- Closes one side of a robot's wrist fork against dust and splashes (IP54). The same cover must fit both sides, so 1,000 a year.
- The fork's flat rim follows two circles, 68 and 61 mm in radius, 148.5 mm apart, joined by tangents.
- Six M4 threads, each 5.5 mm inside the outline: three round each end.
- A foam gasket, 1.5 mm thick, lies on the rim and should be squeezed to 1 mm, no more. It has 6.8 mm holes round the screws.
- Under one cover a belt drive stands up to 15 mm above the rim; under the other a 44 mm cable drum stands 14 mm above it.
- Load: knocks and weld spatter. It comes off for service.

At 1,000 a year a curved, closed cover repays a mould, and one symmetrical shape for both sides needs only one. It is ABS with 3 mm walls and 2° of draft, parted at the rim; round the screw notches the wall is 2.5 mm and the draft 1°.

Bare ABS does not withstand the weld spatter: it softens at about 100 °C and burns, while the steel drops can land at over 1000 °C, so they pit it and a large one can go through. So every arm that welds is delivered with a flame-resistant jacket over the wrist and both its covers. It is bought, sewn from aluminised aramid cloth as is usual on welding robots. It is strapped round the forearm, hangs slack enough for the wrist to bend, and ends short of the turning tool flange. Its seam opens under a flap, so the covers still come off for service. Spatter wears the cloth, so it is looked over at each service and replaced before it has holes.

The moulding is 19 mm high with a rounded top edge. Collars 1 mm high round the six screw holes stand on the fork's rim through the gasket's holes. They carry the screw force and stop the foam at 1 mm. Each has only about 18 mm² of ABS, so the screws must be driven gently. With the collars, the room inside is 17 mm above the rim, 2 mm over the belt drive.

The screws sit in notches that open outward and upward, so the mould needs no slides. A 7.5 mm floor under each head stiffens the edge where it is clamped.

CAD program (FreeCAD, mm):

```python
"""Wrist cover. Its edge lies on z = 0, 1 mm above the fork's rim, on which the collars stand; the origin is the centre of the 68 mm circle."""

import math
import FreeCAD as App
import Part
from FreeCAD import Vector

O, X, Z = Vector(0, 0, 0), Vector(1, 0, 0), Vector(0, 0, 1)


def polar(r, angle):
    return r * math.cos(math.radians(angle)), r * math.sin(math.radians(angle))


def belt_centres(teeth, small, large):
    free = (teeth - (small + large) / 2) * BELT_PITCH
    return (free + math.sqrt(free ** 2 - 2 * ((large - small) * BELT_PITCH / math.pi) ** 2)) / 4


BELT_PITCH = 3
BELT_5 = (145, 44, 48)
MOTOR_5_X = belt_centres(*BELT_5)
SHELL = 3
OVAL_FLOOR = 7.5
OVAL = (68, 61)
OVAL_H = 19
COLLAR_H = 1
COLLAR_D = 6.6
OVAL_SCREWS = [(x + polar(r - 5.5, a)[0], polar(r - 5.5, a)[1], a) for x, r, turns in ((0, OVAL[0], (90, 180, 270)), (MOTOR_5_X, OVAL[1], (-90, 0, 90))) for a in turns]


def section(r, height, slope, edge):
    """Half a section through a round end, from its axis to its drafted wall, with a rounded top edge."""
    half = (90 + slope) / 2
    top = r - height * math.tan(math.radians(slope))
    cx, cz = top - edge / math.tan(math.radians(half)), height - edge

    def on_round(angle):
        x, z = polar(edge, angle)
        return Vector(cx + x, 0, cz + z)

    start, middle, end = on_round(slope), on_round(half), on_round(90)
    return Part.Face(Part.Wire([
        Part.makeLine(O, Vector(r, 0, 0)),
        Part.makeLine(Vector(r, 0, 0), start),
        Part.Arc(start, middle, end).toShape(),
        Part.makeLine(end, Vector(0, 0, height)),
        Part.makeLine(Vector(0, 0, height), O),
    ]))


def oval(inset, height, edge, slope=2):
    """The hull of the two circles, with draft and a rounded top edge."""
    r1, r2 = OVAL[0] - inset, OVAL[1] - inset
    spread = math.degrees(math.acos((r1 - r2) / MOTOR_5_X))
    along, across = polar(math.sqrt(MOTOR_5_X ** 2 - (r1 - r2) ** 2), 90 - spread)
    centre = Vector(MOTOR_5_X, 0, 0)

    large = section(r1, height, slope, edge)
    small = section(r2, height, slope, edge)
    upper = large.rotated(O, Z, spread)
    lower = large.rotated(O, Z, -spread)

    large_end = upper.revolve(O, Z, 360 - 2 * spread)
    small_end = small.rotated(O, Z, -spread).translated(centre).revolve(centre, Z, 2 * spread)
    flanks = [upper.extrude(Vector(along, -across, 0)), lower.extrude(Vector(along, across, 0))]
    return large_end.multiFuse(flanks + [small_end]).removeSplitter()


def moulded(outer, inner, screws, floor, height):
    """The outside of a cover with its screw notches and holes, and the room inside it."""
    def notch(r, low):
        high = height + 2
        top = r + (high - low) * math.tan(math.radians(1))
        back = Part.makeCone(r, top, high - low, Vector(0, 0, low), Z, 180).rotated(O, Z, 90)
        mouth = Part.Face(Part.makePolygon([
            Vector(0, -r, low), Vector(0, r, low), Vector(0, top, high), Vector(0, -top, high), Vector(0, -r, low),
        ])).extrude(X * 20)
        slot = back.fuse(mouth).removeSplitter()
        return [slot.rotated(O, Z, a).translated(Vector(x, y, 0)) for x, y, a in screws]

    holes = [Part.makeCone(2.2, 2.4, floor + 2, Vector(x, y, -1)) for x, y, _ in screws]
    for tool in notch(4.2, floor) + holes:
        outer = outer.cut(tool)
    for tool in notch(6.6, -1):
        inner = inner.cut(tool)
    return outer, inner


def collar(x, y):
    base = Vector(x, y, -COLLAR_H)
    ring = Part.makeCone(COLLAR_D / 2 - 0.05, COLLAR_D / 2, COLLAR_H, base)
    return ring.cut(Part.makeCone(2.25, 2.2, COLLAR_H, base))


def make_wrist_cover():
    outer, inner = moulded(oval(0, OVAL_H, 12), oval(SHELL, OVAL_H - SHELL, 12 - SHELL), OVAL_SCREWS, OVAL_FLOOR, OVAL_H)
    outer = outer.multiFuse([collar(x, y) for x, y, _ in OVAL_SCREWS])
    return outer.cut(inner).removeSplitter()


result = make_wrist_cover()
Part.show(result)
```
